The rear cabinet of a spraying cart hangs on two arms, one on each side; please design the arm. Measure rearward from the back face of the frame's upright, where the arm starts.

- An upper rail lies on the arm from 0 to 95 mm.
- A rear post stands under it from 165 to 205 mm. Post top and rail underside are 40 mm apart.
- All these are 40 mm wide 304 stainless tubes, flush on the outside.
- The cabinet's side wall stands 6 mm outside that face, on spacers. Two M6 screws come through it from outside, at 113 and 211 mm, at the arm's mid height. Nobody can reach behind them.
- The cabinet's rear return begins at 240 mm.

The cabinet weighs about 25 kg, and an operator may lean on it with 500 N. Fertiliser mist reaches everything. We build 120 arms a year.

Post and rail leave exactly 40 mm of height, so a 40 × 40 × 3 mm tube in 304 fits between them and keeps the outer face flush for welding. It is 230 mm long. That carries it past the rear screw and leaves 10 mm before the cabinet's return.

Strength doesn't decide the wall. Half the load, about 375 N, in the middle of the 165 mm between upright and post gives 15 N m and 3 MPa. The wall is 3 mm to match the neighbouring tubes at the welds and to hold the threads.

The screws can only be reached from outside, so the arm takes blind rivet nuts. Each sits in a 9 mm hole through the outer wall, countersunk to 12 mm. The nut's head ends flush and the spacer lies flat on the tube.

The piece is sawn square and drilled in a jig; there is nothing to bend or mill.

The model, in CadQuery:

```python
"""Tower arm.

x runs forward from the cart's drive axle: the upright's back face lies at x = -655, and the arm's rear end at x = -885.
The tube's axis is y = z = 0, and its outer face is y = 20. The right arm is the same piece turned over.
"""

import cadquery as cq

TUBE, TUBE_WALL, TUBE_R = 40, 3, 5
POST_X = (-635, -285, 170, 520)
TOWER_ARM_X = (-885, POST_X[0] - TUBE / 2)
RIVET_HOLE = 9
RIVET_HEAD = 12
TOWER_SCREW_X = (-866, -768)
FACE = TUBE / 2


def bar(x0, x1, w, r):
    """Square bar along x with rounded edges."""
    return cq.Workplane("YZ", origin=(x0, 0, 0)).rect(w, w).extrude(x1 - x0).edges("|X").fillet(r)


tube = bar(*TOWER_ARM_X, TUBE, TUBE_R).cut(bar(*TOWER_ARM_X, TUBE - 2 * TUBE_WALL, TUBE_R - TUBE_WALL))

# rivet nuts in the outer wall
result = (
    tube.copyWorkplane(cq.Workplane("ZX", origin=(0, FACE, 0)))
    .pushPoints([(0, x) for x in TOWER_SCREW_X])
    .cskHole(RIVET_HOLE, RIVET_HEAD, 90, depth=TUBE_WALL)
)
```
